- Drives the central gear wheel of a lapping machine from a worm gearbox.
- Wheel: ductile iron, 110 straight teeth, module 4, 20° pressure angle, 36 mm wide. Shaft centres 320 mm apart.
- Shaft end: 28 mm diameter and 69 mm long above a 40 mm shoulder, which is the datum. The wheel's teeth lie from 2 to 38 mm above it.
- Key: 8 x 7 x 56 mm, its middle 35 mm above the datum, standing 3 mm out of the shaft.
- A washer and an M10 screw in the shaft's end hold the pinion down.
- Torque 155 N m in steady running, 232 N m at peak, in both directions, at about 71 rpm.
- Oil drips onto the teeth inside a gear case.
- One per machine, 40 a year.

Centres of 320 mm at module 4 leave 50 teeth, a pitch diameter of 200 mm. At peak the tooth force is 232 / 0.1 = 2.3 kN, which is light for 36 mm of shared width.

Wear decides more than strength: each pinion tooth meets the wheel 2.2 times as often as a wheel tooth meets the pinion. So I hob it from C45 and harden the teeth. They are 40 mm wide, 2 mm more than the wheel's at each side, so small height errors cost no contact.

The key sets the hub. At peak it takes 232 / 0.014 = 16.6 kN on 48 x 3 mm of straight flank, or 115 MPa. The hub is 70 mm long to cover the whole key, and 60 mm across, which leaves 12.6 mm of steel over the keyway. A 1 mm fillet where hub meets gear, and rounded keyway corners, keep hardening cracks away.

The model, in CadQuery:

```python
"""Sun pinion."""

from math import acos, atan2, cos, degrees, hypot, pi, radians, sin, sqrt, tan
import cadquery as cq


def polar(r, angle):
    return r * cos(radians(angle)), r * sin(radians(angle))


KEY_DEPTH = {7: 4, 8: 5, 9: 5.5, 11: 7, 12: 7.5, 14: 9}
KEY_PLAY, KEY_ROOM = 0.02, 0.4  # beside and over a key in its hub
BACKLASH = 0.15  # off each gear's tooth
HOB_TIP = 0.25  # radius, in modules
HARD_CORNER, HUB_FILLET = 0.5, 1  # inside radii of the keyway's corners, and where the hub meets the gear
SUN_PINION = 4, 50  # normal module and teeth
SUN_FACE_W = 36
SUN_PINION_W, SUN_PINION_HUB = SUN_FACE_W + 4, 70
SUN_STUB_KEY = 28, 8, 7  # a DIN 6885 A key on the +x side of its shaft: shaft, b and h


def teeth(m, z):
    """Involute teeth of 20 degrees, the first on +x."""
    r, slope = m * z / 2, tan(radians(20))
    base, thick = r * cos(radians(20)), pi * r / z - BACKLASH
    root, tip = r - 1.25 * m, r + m

    def half(radius):
        """Half the angle of a tooth at a radius."""
        pressure = acos(base / radius)
        return degrees(thick / 2 / r + slope - radians(20) - tan(pressure) + pressure)

    blend = HOB_TIP * m * z / (z - 12)  # the root fillet that the hob rolls out, wider on a small pinion
    start = hypot(base, sqrt((root + blend) ** 2 - base ** 2) - blend)
    foot = half(root + blend) + degrees(blend / base)

    # the middle of the root fillet, an arc that leaves the root line tangentially
    a, b = cq.Vector(*polar(root, foot)), cq.Vector(*polar(start, half(start)))
    chord = b - a
    bisector = cq.Vector(*polar(1, 180 / z - 90)) + chord.normalized()
    middle = a + bisector * (chord.Length / bisector.Length ** 2)

    # radius and angle from the tooth's middle, from root to tip
    flank = [
        (root, foot),
        (hypot(middle.x, middle.y), degrees(atan2(middle.y, middle.x))),
        (start, half(start)),
        (r, half(r)),
        (tip, half(tip)),
    ]
    outline = cq.Workplane("XY").moveTo(*polar(root, -foot))
    for k in range(z):
        turn = 360 * k / z
        up = [polar(q, turn - angle) for q, angle in flank]
        down = [polar(q, turn + angle) for q, angle in reversed(flank)]
        if k:
            outline = outline.lineTo(*up[0])
        outline = (
            outline
            .threePointArc(up[1], up[2])
            .threePointArc(up[3], up[4])
            .lineTo(*down[0])
            .threePointArc(down[1], down[2])
            .threePointArc(down[3], down[4])
        )
    return outline.close()


def keyed_bore(shaft, b, h, length):
    keyway_top = shaft / 2 - KEY_DEPTH[h] + h + KEY_ROOM
    keyway = (
        cq.Workplane("XY")
        .center(keyway_top / 2, 0)
        .rect(keyway_top, b + KEY_PLAY)
        .extrude(length)
        .edges("|Z")
        .fillet(HARD_CORNER)
    )
    return cq.Workplane("XY").circle(shaft / 2).extrude(length).union(keyway)


hub_d = 60
hub = cq.Workplane("XY").circle(hub_d / 2).extrude(SUN_PINION_HUB)
gear = (
    teeth(*SUN_PINION)
    .extrude(SUN_PINION_W)
    .union(hub)
    # the edge where the hub leaves the gear's face
    .edges("%CIRCLE")
    .filter(lambda e: abs(e.radius() - hub_d / 2) < 1e-3 and abs(e.Center().z - SUN_PINION_W) < 1e-3)
    .fillet(HUB_FILLET)
    .cut(keyed_bore(*SUN_STUB_KEY, SUN_PINION_HUB))
)

result = gear
```
